Four of these hold a servo motor together lengthwise, 20,000 a year. Each goes in from the front through a 4.5 mm hole, with its head in a counterbore 8 mm wide and 7 mm deep. From the head's seat it passes 138.5 mm of aluminium, then enters an M4 thread that is 10 mm deep in an aluminium casting. It should clamp with 3 kN when cold, so that friction at the joints carries the motor's 8 N m peak. The motor is assembled at 20 °C and its frame may reach 100 °C. The head must stay below the mounting face and be tightened from the front.

The length follows from the joint: 138.5 mm of grip and 7.5 mm of thread make M4 x 146. A 150 mm screw would bottom in the 10 mm thread and a 140 mm one would catch only 1.5 mm, so the screw is made specially. Cold heading and thread rolling waste little steel at this number.

Heat sets the strength. Over 80 K the aluminium outgrows the steel by 0.12 mm, which adds about 2.2 kN. The 5.2 kN on 8.78 mm² of thread is 590 MPa. Class 8.8 yields at 640 MPa, with little left for the twist of tightening. Boron steel 23MnB4, hardened to class 10.9, yields at 940 MPa.

The head is 7 mm across and 4 mm high with a 3 mm hexagon socket, so it lies 3 mm below the mounting face. The thread is 20 mm long.

The part in CadQuery (millimetres):

```python
"""Tie screw."""

import math

import cadquery as cq

TIE_L = 146
TIE_HEAD = dict(d=7, high=4, key=3, socket=2.2)  # as ISO 4762 M4

TIE_OUTLINE = [(0, TIE_HEAD["high"]), (TIE_HEAD["d"] / 2 - 0.4, TIE_HEAD["high"]), (TIE_HEAD["d"] / 2, TIE_HEAD["high"] - 0.4), (TIE_HEAD["d"] / 2, 0), (2.2, 0), (2, -0.2)]

socket = (
    cq.Workplane("XY", origin=(0, 0, TIE_HEAD["high"]))
    .polygon(6, TIE_HEAD["key"] / math.cos(math.pi / 6))
    .extrude(-TIE_HEAD["socket"])
)

screw = (
    cq.Workplane("XZ")
    .polyline(TIE_OUTLINE + [(2, -TIE_L), (0, -TIE_L)])
    .close()
    .revolve(360, (0, 0, 0), (0, 1, 0))
    .cut(socket)
)

result = screw
```
